- Where it sits: across the open end of a cargo tray's folded side, 2 mm steel, to which it is fixed for good.
- Datum: x from the vehicle's middle, z from the ground.
- The side's section: a foot on the deck from x 228 to 255 at z 295; a wall up to z 325 at x 255; then leaning out by 30 degrees; then a flange with its top at z 417, out to x 372.
- A removable end board lies flat against the plate's outer face. It hangs on two M5 press-in studs, at (243, 310) and (319, 403), whose heads must lie flush.
- Loads: 375 N outward on each stud when the cargo shifts. A strap pulls 400 N on the flange's edge, 26 mm from the plate.
- Cargo and hands touch the inner edge.
- 800 a year, outdoors.

The studs pull square to the plate, while the strap bends the flange in the plate's own plane. A flat 3 mm S355 plate serves both: it has the thickness to seat press-in studs, and is welded on edge to the flange.

Its outline follows the tray side, from the 27 mm foot up the leaning wall. The upper stud lies outside that wall, under the flange, so the plate grows an ear round it with 9 mm from the stud's middle to the lower edge. From there a narrow arm runs out to x 372, so that the flange's corner is held right at its edge, close to the strap.

Inside the tray the plate stands only about 12 mm in from the wall's inner face at the rim, which leaves the load space open. The exposed corners are rounded, and the laser-cut blank is tumbled to take off sharp edges. The studs are pressed in before welding and painting. S355 is often harder than the 80 HRB that ordinary press-in studs take, so they are of the hardened kind sold for stainless sheet.

The part in CadQuery (millimetres):

```python
"""Corner plate. Welded across a tray side's end, behind the end board; it leads the pull of both studs into foot, wall and flange, and holds the flange against the outer strap.
Drawn lying flat: the program's y is the height z from the ground, and the middle of the plate's thickness is the program's z = 0"""

from math import radians, tan
import cadquery as cq

STUD_D = 5  # the holes for the self-clinching studs, which are not drawn
SHEET = 2
HULL_X = 255
HULL_TOP = 291
LEDGE = 27
GASKET = 2
DECK_Z = HULL_TOP + GASKET
DECK_TOP = DECK_Z + SHEET
TRAY_X = 372
TRAY_TOP = 417
KNEE_Z = 325
LEAN = 30
CORNER_T, CORNER_W = 3, 14  # the plates that close the tray sides' ends, and how far they stand in from the wall's outer face at the rim
BOARD_STUDS = [(243, 310), (319, 403)]  # x and z of the studs on which the end board hangs
EAR_Z = 411
EAR = 9


def lean_x(z):
    """The tray side's outer face at a height over its knee."""
    return HULL_X + (z - KNEE_Z) * tan(radians(LEAN))


def board_edge():
    """The end board's edge, from the deck round the ear of its upper stud and out to the flange's edge."""
    x, z = BOARD_STUDS[1]
    return [(HULL_X, DECK_TOP, 0), (HULL_X, KNEE_Z, 0), (lean_x(z - EAR), z - EAR, 3), (x + EAR - 2, z - EAR, 6), (x + 2 * EAR, EAR_Z - 1, 6), (TRAY_X, EAR_Z + 1, 1)]


# each corner with its radius as a third number
corners = [*board_edge(), (TRAY_X, TRAY_TOP, 1), (lean_x(TRAY_TOP) - CORNER_W, TRAY_TOP, 3), (HULL_X - LEDGE, KNEE_Z - 8, 6), (HULL_X - LEDGE, DECK_TOP, 0)]

plate = (
    cq.Workplane("XY", origin=(0, 0, -CORNER_T / 2))
    .polyline([(x, y) for x, y, _ in corners])
    .close()
    .extrude(CORNER_T)
)
for x, y, r in corners:
    if r:
        plate = plate.edges("|Z").edges(cq.selectors.NearestToPointSelector((x, y, 0))).fillet(r)

plate = plate.faces(">Z").workplane(origin=(0, 0, 0)).pushPoints(BOARD_STUDS).hole(STUD_D)

result = plate
```
